This is a folding propeller blade for a drone rotor that turns clockwise seen from above. Two blades share a rotor. Together they must lift 44 N at 2,460 rpm in hover and 84 N at 3,400 rpm.

The blade pivots on a vertical steel bush, 7.95 mm across, 30 mm from the shaft's axis. It has 6 mm of height there, between two friction washers 20 mm across. Towards the shaft stands a rectangular boss: its face is 11 mm from the pivot's axis, and it reaches 13 mm to each side. The blade must swing 90° either way past it. The next rotor's shaft is 800 mm away and has blades of the same length. They fly in rain and heat. Make 600 a year, as alike in weight as you can.

Twisted, tapering and needed 600 times alike: that points to moulding, in nylon with 30% glass for stiffness.

The root is a 6 mm thick eye, 21.6 mm across, with an 8.2 mm hole. It keeps that width until 20 mm from the pivot, so the folded blade lies beside the boss with 0.2 mm to spare. A 0.6 mm flat on the eye's end takes the mould's gate, and its stub stays clear of the boss.

The tip is 325 mm from the pivot, which leaves 90 mm to the next rotor's tips. The blade is widest, 67 mm, at 130 mm out. Its angle falls from 21° at 80 mm to 7° at the tip, since the tip moves faster. Thickness falls to 1.4 mm.

At about 60 g, centred 160 mm from the shaft, it pulls 0.06 × 0.16 × 356² = 1.2 kN. Beside the hole 13.4 × 6 mm carries that at 15 MPa. Bending by lift is still to be tested.

The model, in FreeCAD:

```python
"""Blade CW."""

import math
import FreeCAD as App
import Part
from FreeCAD import Vector

PIVOT_R = 30
PROP_R = 355
ROOT_W = 21.6
ROOT_T = 6
ROOT_HOLE = 8.2
GATE_FLAT = 0.6  # on the root's end, so that the gate's vestige clears the hub
BLADE_ROWS = ((20, ROOT_W / 2, -ROOT_W / 2, 0, ROOT_T, ROOT_T, 0), (45, 18, -21, 13, 5, 2.2, 1), (80, 27, -38, 21, 4.4, 1, 2.6),
              (130, 28, -39, 17, 3.8, 0.9, 3), (200, 23, -32, 11.5, 3, 0.9, 2.5), (265, 17, -23, 9, 2.4, 0.9, 1.7),
              (305, 11, -17, 8, 1.9, 0.9, 1.1), (PROP_R - PIVOT_R, 3, -11, 7, 1.4, 0.9, 0.4))


def aerofoil(row, hand, side):
    """Points from leading to trailing edge on the upper (1) or lower (-1) skin, or on the camber line (0)."""
    station, lead, trail, angle, thick, land, camber = row
    points = []
    for u in (0, 0.06, 0.17, 0.33, 0.5, 0.67, 0.84, 1):
        y = lead + (trail - lead) * u
        swell = math.sin(math.pi * u ** 0.62)
        z = y * math.tan(math.radians(angle)) + 4 * camber * u * (1 - u) + side * (land + (thick - land) * swell) / 2
        points.append(Vector(station, hand * y, z))
    return points


def spline(points):
    curve = Part.BSplineCurve()
    curve.interpolate(points)
    return curve.toShape()


def blade_section(row, hand):
    upper, lower = aerofoil(row, hand, 1), aerofoil(row, hand, -1)
    return Part.Wire([
        spline(upper),
        Part.makeLine(upper[-1], lower[-1]),
        spline(lower[::-1]),
        Part.makeLine(lower[0], upper[0]),
    ])


def root_profile():
    """The root's outline: round about the pivot, flat at the gate, square where the blade starts."""
    r = ROOT_W / 2
    z = -ROOT_T / 2
    x_blade = BLADE_ROWS[0][0]
    x_gate = GATE_FLAT - r
    y_gate = math.sqrt(r ** 2 - x_gate ** 2)
    middle = (math.acos(x_gate / r) + math.pi / 2) / 2
    x_mid, y_mid = r * math.cos(middle), r * math.sin(middle)
    return Part.Wire([
        Part.Arc(Vector(x_gate, -y_gate, z), Vector(x_mid, -y_mid, z), Vector(0, -r, z)).toShape(),
        Part.makeLine(Vector(0, -r, z), Vector(x_blade, -r, z)),
        Part.makeLine(Vector(x_blade, -r, z), Vector(x_blade, r, z)),
        Part.makeLine(Vector(x_blade, r, z), Vector(0, r, z)),
        Part.Arc(Vector(0, r, z), Vector(x_mid, y_mid, z), Vector(x_gate, y_gate, z)).toShape(),
        Part.makeLine(Vector(x_gate, y_gate, z), Vector(x_gate, -y_gate, z)),
    ])


hand = -1

# solid, smooth, open, up to degree 8
blade = Part.makeLoft([blade_section(row, hand) for row in BLADE_ROWS], True, False, False, 8)

root = Part.Face(root_profile()).extrude(Vector(0, 0, ROOT_T))
root = root.cut(Part.makeCylinder(ROOT_HOLE / 2, ROOT_T + 2, Vector(0, 0, -ROOT_T / 2 - 1)))

result = blade.fuse(root)
Part.show(result)
```
